Please draw the finger-turned feed that moves a tool head along its slide, 8 mm back and 4 mm forward of its middle setting.

Everything is measured from the feed's own axis and the slide's rear face. In that face is a tapped M5 hole, threaded 21 mm deep. A hardened 3 mm pin hangs from the head. In the middle setting its centre is 9 mm behind the face, and its tip ends 4.5 mm above the axis. The head's underside is 9.5 mm above the axis. The pin is the only thing to push or pull on, with 30 N from grinding. Lost motion should stay near 0.1 mm. One per machine, 1,000 machines a year, used dry.

The pin can drive the head both ways if it rides in a groove round the knob, so knob and screw are one piece. The groove is drawn 3.1 mm wide for the 3 mm pin, which leaves 0.1 mm of play. The M5 thread, at the usual 6H/6g fit, adds 0.01 to 0.14 mm along the axis, so lost motion as drawn is 0.11 to 0.24 mm, and a loose pair misses the 0.1 mm by more than as much again. Before the screw is made, the groove must be narrowed to 3.03 mm: that gives 0.04 to 0.17 mm, and about 0.1 mm in the middle of the thread's tolerances. The groove is cut to an 8 mm core, 0.5 mm clear of the pin's tip. The knob is 14 mm across, so its rim overlaps the pin by 2.5 mm and passes 2.5 mm under the head.

The M5 thread is 20 mm long. With the head right back, about 8 mm is still engaged. Right forward, the tip stops 1 mm short of the thread's end, just as the knob reaches the slide's face. Each turn moves the head 0.8 mm.

At 30 N free-cutting steel is ample. The piece is turned, knurled, grooved and threaded in one chucking, then blackened.

The part in FreeCAD (millimetres):

```python
"""Fine screw. z = 0 is the groove in which the workhead's pin rides."""

import FreeCAD as App
import Part
from FreeCAD import Vector

PITCH = {2: 0.4, 3: 0.5, 4: 0.7, 5: 0.8, 6: 1, 8: 1.25, 10: 1.5, 16: 1.5}
END_PLAY = 0.05
FINE_KNOB_D = 14
FINE_GROOVE_DEPTH = 3
DOWEL_D = 3


def turned(*profile):
    """Revolves the outline (radius, z) about z."""
    points = [Vector(r, 0, z) for r, z in profile]
    section = Part.Face(Part.makePolygon(points + points[:1]))
    return section.revolve(Vector(0, 0, 0), Vector(0, 0, 1), 360)


def ring(outside, bore, z0, z1, edge=0.4):
    """A ring or plug with its outer edges broken."""
    r = outside / 2
    return turned((bore / 2, z0), (r - edge, z0), (r, z0 + edge), (r, z1 - edge), (r - edge, z1), (bore / 2, z1))


def groove(d, depth, z0, z1, flank=0):
    """The cut round a shaft of diameter d; its side at z1 may slope outward by flank."""
    r = d / 2
    return turned((r - depth, z0), (r, z0), (r, z1 + flank), (r - depth, z1))


def relief(d, pitch, shoulder, way):
    """The run-out of an outside thread that lies that way from its shoulder."""
    return groove(d, 0.75 * pitch, shoulder, shoulder + way * max(1, 1.5 * pitch), way * 0.75 * pitch)


screw = ring(FINE_KNOB_D, 0, -5, 5, 0.8)
screw = screw.cut(groove(FINE_KNOB_D, FINE_GROOVE_DEPTH, -DOWEL_D / 2 - END_PLAY, DOWEL_D / 2 + END_PLAY))
screw = screw.fuse(ring(5, 0, 4, 25, 0.6)).removeSplitter()
screw = screw.cut(relief(5, PITCH[5], 5, 1)).removeSplitter()

result = screw
Part.show(result)
```
